A robot's side cover, 1.5 mm steel, has an opening of 176 x 78 mm that a loose plate of 174 x 76 fills flush, and this piece holds that plate from behind. A charging socket or a loudspeaker sits on the plate with a 3 mm lip; its body, 111 x 51 mm, passes through plate and frame at the opening's centre and needs to be located there. Two M4 x 10 screws go through lip and plate into the frame, 67 mm to each side of the centre and 12 mm below it. Chargers press on the socket from outside many times a day. Yearly need: 200.

Each time the robot docks, the charger pushes the socket inward, so the frame must back the plate all round and pass that push to the cover. It is a flat ring of 4 mm DC01, laser cut, 208 x 94 mm outside. Spot welds in 1.5 mm sheet need 16 mm or so of lap. A frame 192 mm long would lap only 8 mm behind the cover at each end, half of that; 208 mm gives 16 mm, and the spot welds go there. Above and below, the lap is 8 mm and carries no welds.

The inner opening is 112 x 52, half a millimetre clear of the body on each side. The two screws locate the socket: their 4.5 mm holes in the lip let it shift only about 0.25 mm, so the body doesn't reach the opening's edge. What remains behind the loose plate is a broad ledge, 31 mm wide at the ends and 12 mm above and below.

The two M4 threads lie in the end ledges. A 10 mm screw passes 3 mm of lip and 1.5 mm of plate, then fills all 4 mm of the frame.

The model, in CadQuery:

```python
"""Port frame."""

import cadquery as cq

PORT_OPENING = (112, 52)
PORT_SCREWS = [(-67, -12), (67, -12)]
PORT_PLATE = (174, 76)  # the loose plate, flush in the side cover
HATCH_FRAME_T = 4

size = (PORT_PLATE[0] + 34, PORT_PLATE[1] + 18)  # laps 16 behind the cover at each end, for the spot welds
t = HATCH_FRAME_T
hole = 4

opening = cq.Workplane("XY").rect(*PORT_OPENING).extrude(t).edges("|Z").fillet(4)

result = (
    cq.Workplane("XY")
    .rect(*size)
    .extrude(t)
    .edges("|Z")
    .fillet(3)
    .cut(opening)
    .cut(cq.Workplane("XY").pushPoints(PORT_SCREWS).circle(hole / 2).extrude(t))
)
```
